Four finger lugs of a prosthetic hand need one firm support inside the printed palm.

Datum: x forward from the palm's rib, y from the wrist axis toward the little finger, z up from the palm's floor.

| | Lug end x, y | Its M3 thread z | Rod y, z |
|---|---|---|---|
| Index | 5.5, -29.7 | 24.7 | -24, 12.4 |
| Middle | 8.5, -9.5 | 27.7 | -8.4, 15.4 |
| Ring | 8.0, 10.7 | 25.7 | 8.9, 13.4 |
| Little | 3.0, 29.7 | 20.7 | 25.9, 8.4 |

The ring and little lugs splay 1.5° and 3°. Lug ends are 6 x 7.8 mm, with the thread 3.3 mm above the lower edge, each drawn back with 1.6 kN. A knock brings 1.9 N m to one.

Rods are 6 mm square and slide through; their pins reach 4.5 mm inward and 6.7 mm outward. The floor has M3 clearance holes at x 3.5, y -11, 2 and 15. The pocket is 69.2 mm wide, with lower corners that slope as the bar's do, and 26.9 mm deep up to the palm's seam. A printed knuckle block is glued over the bar, and between y -7 and 7 the back shell's tongue slides in above it, with its underside at z 32.1. Ten a year.

Each lug presses its seat with 1.6 kN on about 40 mm², or 40 MPa for good. The middle one stands 0.6 mm over the bar's top, so it has only 35 mm² and presses with 46 MPa. A plastic would creep under that and let the lug work loose, so the bar is 6061-T6, milled from solid.

Its back is one flat face against the rib. The front has four steps, each square to its own finger, so every lug end meets a flat seat. The bar is therefore 8.5 mm thick behind the middle finger but only 3 mm behind the little one.

Countersunk M3 holes from the back take the lug screws and keep their heads out of the palm. Behind the little finger the countersink leaves 1.1 mm of metal, the least under any lug screw.

Windows 8 mm high pass the rods, with 2 mm corners for the cutter. The two outer windows run out at the sides, which makes room for their pins.

The underside stands on the palm's floor. Three threads, 7 mm deep, take screws from below, so floor and rib share the load of a knock.

CAD program (CadQuery, mm):

```python
"""Knuckle bar. The four lugs are screwed to it, metal on metal, and it spreads their loads over the palm's whole front.
Here x runs toward the elbow from the back of the wrist ring, and z up from the wrist axis. The brief's datum lies at x = CORE_BACK, z = CORE_FLOOR, and its x runs the other way."""

import math
import cadquery as cq

M3 = 3
M3_HOLE = 3.2
M3_SINK = 7
CORE_BACK = -78.5
CORE_FLOOR = -11.9
CORE_SOLE = [(-31.4, 3, 3), (-24.5, -7.5, 3), (-15, CORE_FLOOR + 3, 3), (26, CORE_FLOOR + 3, 3), (31.4, -5.5, 3)]
BAR_SECTION = [*CORE_SOLE, (32.4, 13.5, 2), (12, 17.7, 2), (-13, 17.7, 2), (-32.4, 15.5, 2)]
BAR_STEPS = (-36, -19.2, 0.3, 19.5, 36)  # between them lie its seats for the four fingers
WINDOW_UNDER, WINDOW_TOP, WINDOW_CORNER = -3.8, 4.2, 2  # round each rod
SOLE_SCREWS = [(-82, -11), (-82, 2), (-82, 15)]
SOLE_THREAD = 7
FINGERS = {  # knuckle, splay, offset, motor
    "index": ((-95, -29.7, 9.5), 0, -5.7, 1),
    "middle": ((-98, -9.5, 12.5), 0, -1.1, -1),
    "ring": ((-97.5, 11, 10.5), 1.5, 1.7, -1),
    "little": ((-92.5, 30.3, 5.5), 3, 3.7, 1),
}
ROD_DROP = 9
TENON_SCREW_Z = 3.3
FIST_BACK = -11  # the palm's front stands back so far from the knuckles, to let the fingers fold


def polar(radius, angle):
    return cq.Vector(radius * math.cos(math.radians(angle)), radius * math.sin(math.radians(angle)))


def heading(vector):
    return math.degrees(math.atan2(vector.y, vector.x))


def outline(workplane, circles):
    """The wire of a band that runs anticlockwise round circles (x, y, radius)."""
    spans = []
    for a, b in zip(circles, circles[1:] + circles[:1]):
        step = cq.Vector(*b[:2]) - cq.Vector(*a[:2])
        out = polar(1, heading(step) - math.degrees(math.acos((a[2] - b[2]) / step.Length)))
        spans.append((cq.Vector(*a[:2]) + out * a[2], cq.Vector(*b[:2]) + out * b[2]))
    band = workplane.moveTo(spans[0][0].x, spans[0][0].y)
    for (_, end), (onward, _) in zip(spans, spans[1:] + spans[:1]):
        band = band.lineTo(end.x, end.y).tangentArcPoint((onward.x, onward.y), relative=False)
    return band.close()


def finger_place(knuckle, splay):
    """A finger's frame: the knuckle pin at the origin, X to the tip, Y to the thumb, Z to the back of the hand."""
    return cq.Location(cq.Vector(*knuckle), cq.Vector(0, 0, 1), 180 - splay)


def outboard(offset):
    return -math.copysign(1, offset)


TENON_X = FIST_BACK


def bar_front(knuckle, splay, y):
    """The x of the bar's seat for a finger, which is square to that finger."""
    splay = math.radians(splay)
    return knuckle[0] + ((y - knuckle[1]) * math.sin(splay) - TENON_X) / math.cos(splay)


def bar_back(knuckle, splay):
    """Where the line of a lug's screw leaves the bar's back, with X into the bar."""
    x = (knuckle[0] - CORE_BACK) / math.cos(math.radians(splay))
    return finger_place(knuckle, splay) * cq.Location(cq.Vector(x, 0, TENON_SCREW_Z))


def rod_window(knuckle, splay, offset, motor):
    """From and to across the hand, under and top. The outer fingers' are open at the side."""
    side, z = outboard(offset), knuckle[2] - ROD_DROP
    edges = [
        (finger_place(knuckle, splay) * cq.Location(cq.Vector(TENON_X - 3, offset + y * side, 0))).toTuple()[0][1]
        for y in (-6, 7.2 + 7 * (motor > 0))
    ]
    return *sorted(edges), z + WINDOW_UNDER, z + WINDOW_TOP


BAR_SEATS = list(zip(FINGERS.values(), BAR_STEPS, BAR_STEPS[1:]))


def bar_blank():
    """The bar without its holes."""
    seats = [(bar_front(knuckle, splay, y), y) for (knuckle, splay, *_), *ends in BAR_SEATS for y in ends]
    plan = (
        cq.Workplane("XY")
        .polyline([*seats, (CORE_BACK, BAR_STEPS[-1]), (CORE_BACK, BAR_STEPS[0])])
        .close()
        .extrude(30, both=True)
    )
    return outline(cq.Workplane("YZ", origin=(CORE_BACK, 0, 0)), BAR_SECTION).extrude(-10).intersect(plan)


bar = bar_blank()

for y0, y1, z0, z1 in (rod_window(*finger) for finger in FINGERS.values()):
    window = (
        cq.Workplane("XY", origin=(CORE_BACK - 10, y0, z0))
        .box(10, y1 - y0, z1 - z0, centered=False)
        .edges("|X")
        .fillet(WINDOW_CORNER)
    )
    bar = bar.cut(window)

# a countersunk screw along X, its head's rim at the origin and room for the head behind it
screw = (
    cq.Workplane("XY")
    .polyline([
        (-1, 0),
        (-1, M3_SINK / 2),
        (0, M3_SINK / 2),
        ((M3_SINK - M3_HOLE) / 2, M3_HOLE / 2),
        (10, M3_HOLE / 2),
        (10, 0),
    ])
    .close()
    .revolve(360, (0, 0, 0), (1, 0, 0))
)
for knuckle, splay, *_ in FINGERS.values():
    bar = bar.cut(cq.Workplane(obj=screw.val().moved(bar_back(knuckle, splay))))

sole = cq.Workplane("XY", origin=(0, 0, CORE_FLOOR)).pushPoints(SOLE_SCREWS)
bar = bar.cut(sole.circle(M3 / 2).extrude(SOLE_THREAD))
bar = bar.cut(sole.circle(2.5 / 2).extrude(SOLE_THREAD + 1))

result = bar
```
